We need the intermediate gear of a small greased toy gearbox. It reduces 4.5:1 from the gear before it, and the next wheel again turns 4.5 times slower.

Heights run along its axle from the gearbox's middle plane. The axle is a fixed 1.5 mm steel dowel. Teeth are module 0.5, 20 degrees.

- Driver: 8-tooth acetal pinion, 11.0 mm away, tip radius 2.65, profile shift 0.4, with teeth from −2.8 to +1.5. A crown wheel on its axle reaches up to −1.7.
- Driven: 36-tooth acetal wheel, 11.2 mm away, from 1.7 to 5.1, made for an identical pinion form.
- A hexagon shaft, 2.5 across flats, passes 11.2 mm from the axle.
- Case stops at −1.15 and 5.75.

It turns at 575 rpm free. With the motor stalled, its output teeth carry 7.6 N. 200,000 a year.

The ratios and partners fix 36 teeth in and 8 out, and one moulding carries both. PA6 suits it, because both partners are acetal and unlike plastics wear each other less.

The wheel is 2 mm wide, from −1 to +1. Its long teeth reach to 1.6 mm from the driver's axis, which keeps the mesh continuous when the bearings' play is taken up. At a tip radius of 9.4 mm it still clears the hexagon's corners by about 0.35 mm.

The pinion's teeth run from 1 to 5.3, past both faces of the driven wheel, so the full 3.4 mm shares the 7.6 N. All tooth roots have 0.15 mm fillets.

A plain collar 0.3 mm high ends the pinion at 5.6 and takes the rubbing on the stop, instead of the tooth ends. That leaves 0.15 mm of float each way. The bore is 1.65 mm, for 0.15 mm of play. The web is sunk 0.5 mm on the side away from the pinion, so the stub of the moulding gate stays below the face.

The model, in build123d:

```python
"""Middle gear."""

import math
from build123d import *

LEAD_IN = 0.4
FINE_MODULE = 0.5
PINION_TEETH = 8
WHEEL_TEETH = 36
SHIFT, FINE_BACKLASH, ROOT_FILLET = 0.4, 0.1, 0.15  # the profile shift keeps the pinions free of undercut
PINION_TIP_R, PINION_ROOT_R = 2.65, 1.5
TIP_REACH, WHEEL_DEPTH = 1.6, 1.2  # a wheel's long teeth end so near its pinion's axis: contact ratio 1.1 with all play taken up
CROWN_SPAN = 11
MIDDLE_WHEEL, MIDDLE_END = (-1, 1), 5.6
THRUST_COLLAR = 0.3
WHEEL_RIM_R = 7
MIDDLE_HUB_D = 4.6
GATE_WELL_DEPTH = 0.5
AXLE_D = 1.5
AXLE_PLAY = 0.15


def polar(radius, angle, centre=(0, 0)):
    return centre[0] + radius * math.cos(math.radians(angle)), centre[1] + radius * math.sin(math.radians(angle))


def level(z):
    return Plane.XY.offset(z)


def slope(height, angle):
    return height * math.tan(math.radians(angle))


def gear_outline(module, teeth, tip_r, root_r, thickness, first=0):
    """Involute teeth of 20 degrees, so thick at the pitch circle; the first stands at that angle."""
    pitch_r = module * teeth / 2
    base_r = pitch_r * math.cos(math.radians(20))
    start_r = base_r if base_r > root_r + ROOT_FILLET else root_r

    def half(radius):
        roll = [math.acos(min(base_r / r, 1)) for r in (pitch_r, radius)]
        return math.degrees(thickness / (2 * pitch_r) + math.tan(roll[0]) - roll[0] - math.tan(roll[1]) + roll[1])

    left, right = ([polar(r, way * half(r)) for r in (start_r, 0.6 * start_r + 0.4 * tip_r, tip_r)] for way in (1, -1))
    with BuildSketch() as tooth:
        with BuildLine():
            ThreePointArc(*left)
            ThreePointArc(*right)
            ThreePointArc(left[2], (tip_r, 0), right[2])
            Polyline(left[0], polar(0.9 * root_r, half(start_r)), polar(0.9 * root_r, -half(start_r)), right[0])
        make_face()
    with BuildSketch() as outline:
        Circle(root_r)
        with PolarLocations(0, teeth, start_angle=first):
            add(tooth.sketch)
    return outline.sketch


def fine_teeth(teeth, tip_r, root_r, thickness, first):
    with BuildSketch() as outline:
        add(gear_outline(FINE_MODULE, teeth, tip_r, root_r, thickness, first))
        fillet(outline.vertices().filter_by(lambda v: math.hypot(v.X, v.Y) < root_r + 0.01), ROOT_FILLET)
    return outline.sketch


PINION_THICKNESS = FINE_MODULE * (math.pi / 2 + slope(2 * SHIFT, 20))


def pinion_teeth(first=0):
    return fine_teeth(PINION_TEETH, PINION_TIP_R, PINION_ROOT_R, PINION_THICKNESS, first)


def wheel_teeth(centres):
    """A wheel whose teeth fill the gaps of a pinion at that distance, less the backlash."""
    span, standard = FINE_MODULE * (PINION_TEETH + WHEEL_TEETH), math.radians(20)
    working = math.acos(span * math.cos(standard) / (2 * centres))
    gain = span * (math.tan(working) - working - math.tan(standard) + standard)
    thickness = FINE_MODULE * math.pi + gain - PINION_THICKNESS - FINE_BACKLASH
    return fine_teeth(WHEEL_TEETH, centres - TIP_REACH, centres - TIP_REACH - WHEEL_DEPTH, thickness, 180 / WHEEL_TEETH)


def running_bore(start, end):
    """The bore of a gear that turns on its axle, with a lead-in at the end that goes on first."""
    r, way = (AXLE_D + AXLE_PLAY) / 2, math.copysign(1, end - start)
    with BuildPart() as hole:
        with BuildSketch(Plane.XZ):
            Polygon((0, start), (r + LEAD_IN / 2, start), (r, start + way * LEAD_IN), (r, end), (0, end), align=None)
        revolve(axis=Axis.Z)
    return hole.part


with BuildPart() as gear:
    for teeth, start, end in ((wheel_teeth(CROWN_SPAN), *MIDDLE_WHEEL), (pinion_teeth(), MIDDLE_WHEEL[1], MIDDLE_END - THRUST_COLLAR)):
        with BuildSketch(level(start)):
            add(teeth)
        extrude(amount=end - start)
    with BuildSketch(level(MIDDLE_END)):
        Circle(PINION_ROOT_R - 0.05)
    extrude(amount=-THRUST_COLLAR)
    # The web is sunk, and so is the gate's stub on it
    with BuildSketch(level(MIDDLE_WHEEL[0])):
        Circle(WHEEL_RIM_R)
        Circle(MIDDLE_HUB_D / 2, mode=Mode.SUBTRACT)
    extrude(amount=GATE_WELL_DEPTH, mode=Mode.SUBTRACT)
    add(running_bore(MIDDLE_WHEEL[0], MIDDLE_END), mode=Mode.SUBTRACT)

result = gear.part
```
